A tracked robot drives each track by a sprocket on a shaft through its hull wall. This part holds that shaft's bearings outside the wall. Distances run outward from the wall's outer face.

- Wall: 9 mm thick, 92 mm bore. Behind it a reducer offers six M10 threads on a 122 mm circle. Its spigot, 79.94 mm across, fills the wall's thickness and ends at 0.
- Shaft: 40 mm, with two 40 x 80 x 18 bearings at 4 to 22 and 50 to 68. They go in from the hull's side, and must be retained without the reducer pressing on them.
- A 40 x 62 x 7 shaft seal keeps out mud and hose water.
- Load: 3.4 kN across the shaft at 119 mm.
- A turning hub, 65 mm across, begins at 82.5 mm.
- 200 a year.

The load hangs 60 mm outside the outer bearing, which therefore sees 3.4 x 106 / 46 = 7.8 kN. Both bearings must share one true bore.

I turn the part from 6061 hollow bar and cut pilot, bearing seat and seal seat in one chucking. The seat is 79.98 mm, a light press. A circlip groove at 1 to 3.65 mm holds the bearings with 0.5 mm of room. The reducer's spigot ends 1 mm short of the clip, so the flange screws put no load on the balls.

The body is 96 mm across, which leaves 8 mm of wall. Just outside the flange the outer bearing bends it with 7.8 kN x 47 mm = 367 N m, about 8 MPa. The flange is 144 mm across and 12 thick, with six 11 mm holes, and a 91.7 mm pilot centres it in the wall.

The seal sits at the outer end behind a 46 mm mouth. The housing stops at 80 mm, 2.5 short of the hub. Anodising protects it.

CAD program (build123d, mm):

```python
"""Bearing housing."""

import math
from build123d import *

DRIVE_BEARING = (40, 80, 18)
NIP = 0.02
TUB_T = 3
HOUSING_PILOT, HOUSING_PCD, HOUSING_FLANGE, HOUSING_L = 92, 122, 12, 80
DRIVE_DOUBLER_T = 6
DRIVE_WALL = TUB_T + DRIVE_DOUBLER_T
SHAFT_SPAN = 68
SHAFT_BEARING_AT, SHAFT_FLOAT = 4, 0.5  # the inboard bearing stands clear of the reducer's spigot, with this room behind its circlip
HOUSING_CLIP_D, HOUSING_CLIP_T, HOUSING_GROOVE_W = 83.5, 2.5, 2.65  # DIN 472, 80
HOUSING_CLIP_Z = SHAFT_BEARING_AT - SHAFT_FLOAT - HOUSING_CLIP_T
DOWN = (Align.CENTER, Align.CENTER, Align.MAX)


def polar(r, degrees):
    return r * math.cos(math.radians(degrees)), r * math.sin(math.radians(degrees))


def circle_of(pcd, count, start=0):
    return [polar(pcd / 2, start + k * 360 / count) for k in range(count)]


def outline(*corners, r=0, on=Plane.XY):
    """A polygon of (x, y) or (x, y, radius); r rounds the corners that give none."""
    with BuildSketch() as sketch:
        points = [c[:2] for c in corners]
        clockwise = sum(a[0] * b[1] - a[1] * b[0] for a, b in zip(points, points[1:] + points[:1])) < 0
        Polygon(*(points[::-1] if clockwise else points), align=None)
        for corner in corners:
            if radius := corner[2] if len(corner) > 2 else r:
                fillet(sketch.vertices().sort_by_distance((*corner[:2], 0))[0], radius)
    return on * sketch.sketch.face()


def turned(*corners):
    """The half section of a round piece, from (diameter, z) or (diameter, z, chamfer)."""
    plain, points = [Vector(c[0] / 2, c[1]) for c in corners], []
    for k, (corner, here) in enumerate(zip(corners, plain)):
        neighbours = plain[k - 1], plain[(k + 1) % len(plain)]
        points += [here + (n - here).normalized() * corner[2] for n in neighbours] if len(corner) > 2 else [here]
    return outline(*[(p.X, p.Y) for p in points], on=Plane.XZ)


def holes(d, depth, points=((0, 0),), on=Plane.XY):
    """Drills into the piece being built, against the normal of a plane or place."""
    with Locations(*[(on.location if isinstance(on, Plane) else on) * Pos(*p) for p in points]):
        Cylinder(d / 2, depth, align=DOWN, mode=Mode.SUBTRACT)


seat, groove_end = DRIVE_BEARING[1] - NIP, HOUSING_CLIP_Z + HOUSING_GROOVE_W
with BuildPart() as housing:  # a 40 x 62 x 7 seal, two 6208 bearings and their circlip go in from the hull's side
    revolve(turned((seat, 1 - DRIVE_WALL, 1), (HOUSING_PILOT - 0.3, 1 - DRIVE_WALL, 0.8), (HOUSING_PILOT - 0.3, 0), (144, 0, 0.5), (144, HOUSING_FLANGE, 1), (96, HOUSING_FLANGE), (96, HOUSING_L, 4),
                   (46, HOUSING_L, 0.5), (46, SHAFT_SPAN + 9.5), (62, SHAFT_SPAN + 9.5), (62, SHAFT_SPAN + 2, 0.5), (72, SHAFT_SPAN + 2), (72, SHAFT_SPAN), (seat, SHAFT_SPAN),
                   (seat, groove_end), (HOUSING_CLIP_D, groove_end), (HOUSING_CLIP_D, HOUSING_CLIP_Z), (seat, HOUSING_CLIP_Z)), Axis.Z)
    holes(11, HOUSING_FLANGE, circle_of(HOUSING_PCD, 6), Plane.XY.offset(HOUSING_FLANGE))

result = housing.part
```
